The shield closes a robot joint's motor and carries its rear bearing. Zero is the motor sleeve's end face, positive toward the lid; angles run anticlockwise seen from the lid.

- It centres in the sleeve's 85 mm bore; the room above is 106 mm across.
- Windings: up to −4.5, out to radius 41.1.
- Bearing 25 × 37 × 7: −2.5 to 4.5, clamped from below by a 55 mm cap with three M3 screws on a 46 mm circle. Thrust 190 N.
- Turning brake collar: 28.6 mm, widening to 35 from 6.5 to 8.
- Catch bush 12 × 10: radius 35, 200°, top at 11. Its pin takes 1 kN sideways and pumps air.
- Board standoffs at 8, with M3 studs into the sleeve: radius 48.5, 45° and every 90°.
- Two 4 mm dowels: radius 48.5, 54° and 216°.
- Motor leads: radius 37, 110°. Other wires: 0°, beyond 46 mm.
- 15,000 yearly.

Bearing, bush and dowels must all stand true to the sleeve, so one piece of 6061 is turned and then milled.

Its pilot, 0.03 mm over size, is pressed 4 mm into the sleeve. The lower part of the pilot is only a 1 mm skirt, which ends 0.5 mm above the windings. The plate itself is 10.3 mm thick and stays 2.2 mm above them.

The bearing's seat is 6.8 mm deep, so the ring stands 0.2 mm proud and the cap clamps it firmly. The 30 mm eye above it clears the brake collar by 0.7 mm, and a recess takes the collar's wide end.

The bush sits 7 mm deep over a 3.3 mm floor. A 2 mm hole through that floor lets the pin's air out. An 8 mm slot, open at the rim, lets the shield come down beside the motor's leads, and a flat at 46 mm leaves the way for the other wires.

The part in build123d (millimetres):

```python
"""Large end shield. The sleeve's end face, the brief's zero, lies at z = 13 here; z points toward the lid."""

import functools
import math
from types import SimpleNamespace as Sizes
from build123d import *

def sin(degrees):
    return math.sin(math.radians(degrees))


def cos(degrees):
    return math.cos(math.radians(degrees))


EDGE = 0.3  # broken edge
LEAD_IN = 0.5
PLAY = 0.04  # of a pilot, on the diameter
PRESS = 0.03
PITCH = {2: 0.4, 3: 0.5, 4: 0.7, 6: 1}
CLEAR = {2: 2.4, 3: 3.4, 4: 4.5, 6: 6.6}


def coupling(radius):
    return Sizes(radius=radius, screw=radius - 6.5, ridge=radius - 10, waist=radius - 12, neck=radius - 12.5, pilot=radius - 15.5, bore=radius - 18.5)


MAIN = coupling(58)
LARGE = Sizes(
    name="Large", radius=MAIN.radius, wall=3.5, end=-62, port=63, blend=8,
    rim_z=39, rim_slope=21, lid_z=64, lid_slope=7, lid_r=54, lid_edge=5,
    gear=25, gear_d=110, gear_pcd=102, screw=4, screws=12, thread=7.2, ring_t=11.5,
    spline_z=-58, spline_d=85, spline_t=10, spline_pcd=77, pitch_d=64, race_d=88, inner_w=18, outer_w=16, brim_t=3, web=4,
    shaft_d=25, shaft_bore=20, bearing="6805", bearing_d=37, bearing_w=7, bearing_split=28.8, rotor_bore=30, nut_m=28, nut_t=5,
    stator_d=85, gap_d=63, stack=18, winding=5.5, tube_d=19, tube_bore=15, tube_seat=10, preload_t=0.5, puller_pcd=36, shield_web=2.3,
    catch_r=35, star_root=9, friction_d=35, wave_t=0.4, clip_t=1.2, clip_groove=23.9, clip_b=3, clip_lug=4.4,
    post_r=48.5, posts={45: 10, 135: 6, 225: 6, 315: 10}, dowels=(54, 216), spoke=16, board_d=105, board_bore=35, grommet=19, grip=3.6,
    catch_at=200, leads_at=110, flats_at=120, reader_at=270,
    plug_h=16.5, sockets={"J1": (42, 22), "J2": (42, 338), "J3": (45, 90), "J4": (33.5, 245), "J5": (33.5, 297), "J6": (46, 178), "J7": (30, 25), "J8": (32, 340), "J9": (42, 155)})
WRIST = Sizes(
    name="Wrist", radius=38.5, wall=3, end=-47.5, port=42.7, blend=6,
    rim_z=24.5, rim_slope=23, lid_z=58, lid_slope=0, lid_r=35.5, lid_edge=6,
    gear=14, gear_d=70, gear_pcd=64, screw=3, screws=8, thread=6.5, ring_t=10.5,
    spline_z=-46.5, spline_d=50, spline_t=6, spline_pcd=44, pitch_d=35.6, race_d=52, inner_w=13.5, outer_w=12, brim_t=2.5, web=3.5,
    shaft_d=17, shaft_bore=13, bearing="6803", bearing_d=26, bearing_w=5, bearing_split=19.9, rotor_bore=21, nut_m=20, nut_t=3.5,
    stator_d=50, gap_d=35, stack=14, winding=4, tube_d=12, tube_bore=9.5, tube_seat=6.5, preload_t=0.4, puller_pcd=21.5, shield_web=2,
    catch_r=22.5, star_root=6, friction_d=24, wave_t=0.2, clip_t=1, clip_groove=16.2, clip_b=2.3, clip_lug=3.8,
    post_r=29.5, posts={60: 10, 180: 10, 300: 10}, dowels=(47, 193), spoke=6, board_d=68, board_bore=26, grommet=10, grip=2.8,
    catch_at=215, leads_at=120, flats_at=260, reader_at=120,
    plug_h=10, sockets={"J1": (28.5, 277), "J2": (28.5, 326), "J3": (28.5, 90), "J4": (28.5, 141), "J5": (28, 33), "J6": (29, 247), "J7": (19.5, 251), "J8": (20.5, 348)})
STACK_Z, FRONT_Z = -15, -20  # stator's shoulder; motor side of the front bearing
MAGNET_OUT = 2
SEAL_W = 4
LIP = 1.5
WAVE_H = 3
SHIELD_T, SHIELD_PILOT, SHIELD_SKIRT, SHIELD_RECESS, LEAD_SLOT = 8, 4, 1, 2, 8
CAP_PCD = 46
CAP_SCREWS = 3
POST_THREAD = 7
BOARD_POST = 10
CARRIER_POST = 15
BOARD_T = 1.6
GUIDE_D = 4
STAR_T = 1.5
FRICTION_T = 1
LINING_T = 1
FLAT_DEPTH = 1
STAR_PAST = 1.6
STAR_LIFT = WAVE_H + FRICTION_T + LINING_T
BUSH_D = 12
BUSH_SEAT = 7
VENT_D = 2
VENT_OFF = 3.5
ROD_OFF = 3.4  # the solenoid's rod bears on the pin's outer edge, 0.8 clear of the star's tips
TRACK_H, RING_HUB, RING_W, HUB_WALL, READ_GAP = 3, 3, 4.5, 3, 0.5  # both rings are read on their rims, so the standoffs' heights do not enter the gaps
READER_REACH = 6
ENCODER_WALL = 4.5
HUB_DROP = 2.5
RING_SPACE = 1
RING_T = TRACK_H + RING_HUB
READER_H = HUB_DROP + RING_T + RING_SPACE + TRACK_H
for j in (LARGE, WRIST):  # the stack, from the output to the lid
    j.race_z = j.spline_z + j.spline_t
    j.seat_z = j.race_z + j.inner_w + 1 + j.brim_t
    j.outer_z = j.seat_z - j.brim_t - j.outer_w
    j.gear_seat = j.gear_d + PLAY  # F7: the gear can follow its cam by 0.03 or more
    j.hub_z = j.spline_z - SEAL_W - 1 - j.tube_seat
    j.nose_d, j.nose_z, j.cam_z = j.shaft_d - 1, j.spline_z - SEAL_W - 0.5, j.race_z + 4
    j.floor_z = STACK_Z - j.winding - 1
    j.spring_z = FRONT_Z - j.bearing_w - WAVE_H
    j.seal_z = j.spring_z - LIP - SEAL_W
    j.lip_d = j.shaft_d + 5
    j.nut_z = STACK_Z + j.stack + MAGNET_OUT
    j.rear_z = j.nut_z + j.nut_t + 0.5
    j.deck_z = j.rear_z + j.bearing_w + LIP + SHIELD_RECESS  # top of the end shield
    j.sleeve_z, j.sleeve_r = j.deck_z - SHIELD_T, j.stator_d / 2 + j.wall
    j.star_z, j.star_r, j.solenoid_r = j.deck_z + STAR_LIFT, j.catch_r + STAR_PAST, j.catch_r + ROD_OFF
    j.clip_z = j.star_z + STAR_T + LINING_T + FRICTION_T
    j.flat_r, j.flat_z = j.shaft_d / 2 - FLAT_DEPTH, j.deck_z + WAVE_H - 1
    j.board_z = j.deck_z + BOARD_POST
    j.plug_z = j.board_z + BOARD_T + j.plug_h
    j.carrier_z = j.board_z + BOARD_T + CARRIER_POST
    j.motor_ring_z, j.motor_ring_r = j.carrier_z - READER_H - RING_HUB, j.nose_d / 2 + RING_W
    j.hub_r, j.reader_r = j.tube_d / 2 + HUB_WALL, j.motor_ring_r + READ_GAP + READER_REACH
    j.encoder_d = 2 * (j.hub_r + READ_GAP + ENCODER_WALL)
    j.encoder_pcd = j.encoder_d - ENCODER_WALL
DOWN = (Align.CENTER, Align.CENTER, Align.MAX)


def polar(radius, angle, z=0):
    return (radius * cos(angle), radius * sin(angle), z)


def outline(*points, on=Plane.XZ):
    with BuildSketch(on) as sketch:
        with BuildLine():
            Polyline(*points, close=True)
        make_face()
    return sketch.sketch


def facing_down(z):
    return Plane(origin=(0, 0, z), x_dir=(1, 0, 0), z_dir=(0, 0, -1))


def facing_back(x):
    return Plane(origin=(x, 0, 0), x_dir=(0, 0, 1), z_dir=(-1, 0, 0))


def drilled_depth(m, thread):
    return thread + 2 * PITCH[m]


@functools.cache
def tapped(m, thread):
    """A blind tapped hole, down from z = 0."""
    with BuildPart() as hole:
        Cylinder(m / 2, thread, align=DOWN)
        Cylinder((m - PITCH[m]) / 2, drilled_depth(m, thread), align=DOWN)
    return hole.part


def lead_radius(j):
    return (j.stator_d + j.gap_d) / 4


LARGE.leads = {"J1": 55, "J2": 34, "J3": 75, "J4": 40, "J5": 35, "J6": 30, "J7": 50, "J8": 40, "J9": 55}
WRIST.leads = {"J1": 42, "J2": 33, "J3": 65, "J4": 30, "J5": 62, "J6": 30, "J7": 38, "J8": 35}
j = LARGE

pilot_r, seat_r, recess_r, low, top = (j.stator_d + PRESS) / 2, j.bearing_d / 2, j.friction_d / 2 + 1, j.sleeve_z - SHIELD_PILOT, j.deck_z
lip_z, web_z, skirt_r = top - SHIELD_RECESS, j.sleeve_z - j.shield_web, j.stator_d / 2 - SHIELD_SKIRT
with BuildPart() as shield:
    revolve(outline((seat_r + LEAD_IN, web_z), (skirt_r, web_z), (skirt_r, low), (pilot_r - LEAD_IN, low), (pilot_r, low + LEAD_IN), (pilot_r, j.sleeve_z),
                    (j.board_d / 2, j.sleeve_z), (j.board_d / 2, top - EDGE),
                    (j.board_d / 2 - EDGE, top), (recess_r, top), (recess_r, lip_z), (j.lip_d / 2, lip_z), (j.lip_d / 2, lip_z - LIP), (seat_r, lip_z - LIP), (seat_r, web_z + LEAD_IN)), Axis.Z)
    split(bisect_by=facing_back(j.sleeve_r))  # the bus wires pass here
    with BuildSketch(Plane.XY.rotated((0, 0, j.leads_at)).offset(low)):  # and the motor's leads here
        SlotCenterPoint((j.radius, 0), (lead_radius(j), 0), LEAD_SLOT)
    extrude(amount=top - low, mode=Mode.SUBTRACT)
    with Locations([polar(j.post_r, a, top) for a in j.posts]):
        Hole(CLEAR[3] / 2)
    with Locations(polar(j.catch_r, j.catch_at, top)):
        Cylinder(BUSH_D / 2, BUSH_SEAT, align=DOWN, mode=Mode.SUBTRACT)
        Cone(BUSH_D / 2, BUSH_D / 2 + EDGE, EDGE, align=DOWN, mode=Mode.SUBTRACT)
    with Locations(polar(j.catch_r - VENT_OFF, j.catch_at, top)):  # lets the air under the catch pin in and out
        Hole(VENT_D / 2)
    with Locations([polar(j.post_r, a, top) for a in j.dowels]):
        Hole(GUIDE_D / 2)
    if j is LARGE:
        with Locations(facing_down(web_z)), PolarLocations(CAP_PCD / 2, CAP_SCREWS):
            add(tapped(3, POST_THREAD), mode=Mode.SUBTRACT)

result = shield.part
```
